When a small lifting platform is down, each of its rear corners must rest on the corner of the block below it. This part hangs from the platform and makes that rest.

Positions are from the platform's corner, heights from its underside:
- The block's end face lies 2.5 mm in from the platform's end; its side face lies 11.9 mm in from the platform's side.
- The block's top must come to rest 6.8 mm below the platform.
- A 6-32 thread goes through the 6.35 mm platform, 3.6 mm from its end and 3.0 mm from its side.
- The screw is 22.2 mm long with a 3.2 mm spacer under its head, and must not come through.
- Stay inside the platform's outline and at least 1 mm off the block's side.
- The platform lifts straight up by 6 mm.
- Worst load: 68 N on one corner.

Needed: 120 a year, for clean-room use.

The block's corner needs something between it and the platform, exactly 6.8 mm thick, while the screw sits outside the block. That gives an L: an upright beside the block and a toe reaching in over its corner.

I mill it from 6061-T6 bar and hard anodise it against the repeated landing. The toe is 8 mm long and 6.8 mm thick. It laps the block by about 4.7 x 6.3 mm, so 68 N presses with less than 3 MPa.

The upright is 13.4 mm high. With the spacer that leaves 5.6 mm of the screw in the 6.35 mm platform. It stands 1.7 mm off the block's side. The part is 7.2 mm wide, which centres the 3.8 mm screw hole and leaves 1.7 mm of metal on each side. Its upright corners are rounded to 1.5 mm.

CAD program (OpenSCAD, mm):

```openscad
// Lug. A rear rest: its toe lands on the block's corner.
// Drawn upside down: Z = 0 lies against the platform's underside, and Z counts downward from there.
// Origin at the upright's inner face, in line with the screw: 3.6 mm from the platform's end, 10.2 mm from its side.

$fn = 96;

CLEAR_D = 3.8;
GAP = 6.8;
PLATE_W = 93.6;
RAIL_W = 10.2;
RAIL_H = 13.4;
LUG_L = 7.2;
LUG_W = RAIL_W;
LUG_R = 1.5;
LUG_TOE = 8;
CORNER_Y = 43.8;
RAIL_Y = PLATE_W / 2 - RAIL_W;

eps = 0.01;

module lug() {
    difference() {
        linear_extrude(height = RAIL_H)
            difference() {
                offset(r = LUG_R) offset(delta = -LUG_R)
                    translate([-LUG_L / 2, -LUG_TOE])
                        square([LUG_L, LUG_TOE + LUG_W]);
                translate([0, CORNER_Y - RAIL_Y])
                    circle(d = CLEAR_D);
            }
        translate([-LUG_L / 2 - eps, -LUG_TOE - eps, GAP])
            cube([LUG_L + 2 * eps, LUG_TOE + eps, RAIL_H]);
    }
}

lug();
```
